Something soft has to hold the batteries down when our bomb disposal robot drops off a stair. Four identical pieces do it, two on each 30.5 kg battery, so 40 a year.

Each one hangs under a flat aluminium tray and presses on a flat part of the battery's lid. With the tray screwed down, 37 mm remains between the two faces. Around each place a circle 48 mm across is free. The piece must stay with the tray when that is lifted out. Battery heights vary slightly, and a trace of acid mist is possible.

A piece exactly 37 mm high would rattle under a low battery. At 40 mm it is squeezed by 3 mm, which takes up the scatter and keeps a steady push on the lid.

The ring is 44 mm across with a 16 mm bore, so it has 1,320 mm² of rubber. With a modulus near 3.5 MPa it pushes with 3.5 × 1,320 × 3 / 40 = 350 N. Two of them hold a battery down with 700 N, over twice its weight of 300 N. The modulus varies from batch to batch, so the force is to be checked. Squeezed, the ring bulges to about 46 mm, still inside its circle.

EPDM stands dilute acid. The pad is pressed and cured in a simple two-part mould, and its flat end is glued to the tray.

The part in build123d (millimetres):

```python
"""Battery pad."""

from build123d import *

EDGE = 0.5  # usual chamfer; the pad has none
BUFFER_D = 44
BUFFER_BORE = 16
BUFFER_H = 40


def outline(points, radius=0):
    area = sum(a[0] * b[1] - a[1] * b[0] for a, b in zip(points, [*points[1:], points[0]]))
    with BuildSketch() as sketch:
        Polygon(*(points if area > 0 else points[::-1]), align=None)
        if radius:
            fillet(sketch.vertices(), radius)
    return sketch.sketch


def steps(outside, inside=(), z=0, edge=EDGE):
    """Half the section of a turned piece, from rows of (diameter, length) that rise from z. Every outer corner is chamfered by edge; at 0 it stays sharp."""
    def flank(rows):
        points, high = [], z
        for d, length in rows:
            points += [Vector(d / 2, high), Vector(d / 2, high + length)]
            high += length
        return points

    corners = flank(outside) + flank(inside or [(0, sum(row[1] for row in outside))])[::-1]
    points = []
    for before, corner, after in zip([corners[-1], *corners], corners, [*corners[1:], corners[0]]):
        come, go = corner - before, after - corner
        short = min(come.length, go.length)
        cut = min(edge, short / 2.5) if short > EDGE else 0
        points += [corner - come.normalized() * cut, corner + go.normalized() * cut] if cut and corner.X and come.cross(go).Z > 0 else [corner]
    return Plane.XZ * outline([(p.X, p.Y) for p in points])


with BuildPart() as pad:
    revolve(steps([(BUFFER_D, BUFFER_H)], [(BUFFER_BORE, BUFFER_H)], edge=0), Axis.Z)

result = pad.part
```
